The filling opening of a drone's 30 litre spray tank needs an accurate threaded mouth, 300 a year, because the tank itself is a hollow HDPE moulding that holds its sizes only to about 1 %. The tank offers a flat-topped stub, 78 mm across, with a 66 mm hole that is bored to size after moulding. The mouth must take a cap with a 78 × 3 mm thread and a 17 mm deep skirt, which squeezes a foam ring of 66 mm bore and 75.2 mm outside diameter to 1.6 mm, and it must carry a strainer basket 60.4 mm across under a 65 mm rim; it is opened by hand at every refill and wetted with farm chemicals.

One per cent of 78 mm is nearly 0.8 mm, too much for a thread that must seal, so I turn the mouth as a separate ring. It has to be HDPE, because it is spin-welded to an HDPE tank.

A 3 mm spigot, 65.9 mm across, centres the ring in the tank's hole while it spins. The flat shoulder outside it, out to 78 mm, is the weld face.

The ring stands 19 mm high. With the cap down, its skirt ends 15.4 mm below the mouth, so 3.6 mm stays free for weld flash.

The throat is 61 mm, which passes the basket with 0.3 mm all round. On the mouth's top face the basket's rim rests on the inner 2 mm, and the foam ring seals on the band outside it, so neither disturbs the other. A 1.85 mm chamfer leads the cap onto the thread. At 300 a year, turning from bar needs no mould.

CAD program (CadQuery, mm):

```python
"""Filler neck."""

import cadquery as cq

NECK_D = 78
NECK_BORE = 66
NECK_RING, NECK_SPIGOT = 19, 3  # the threaded ring that is spin-welded on

THROAT, THREAD_DEPTH = NECK_BORE - 5, 1.85
NECK_PROFILE = [(NECK_D / 2 - THREAD_DEPTH, 0), (NECK_D / 2, -THREAD_DEPTH), (NECK_D / 2, -NECK_RING)]

spigot, foot = NECK_BORE / 2 - 0.05, -NECK_RING - NECK_SPIGOT

result = (
    cq.Workplane("XZ")
    .polyline([(THROAT / 2, 0), *NECK_PROFILE, (spigot, -NECK_RING), (spigot, foot), (THROAT / 2, foot)])
    .close()
    .revolve(360, (0, 0, 0), (0, 1, 0))
)
```
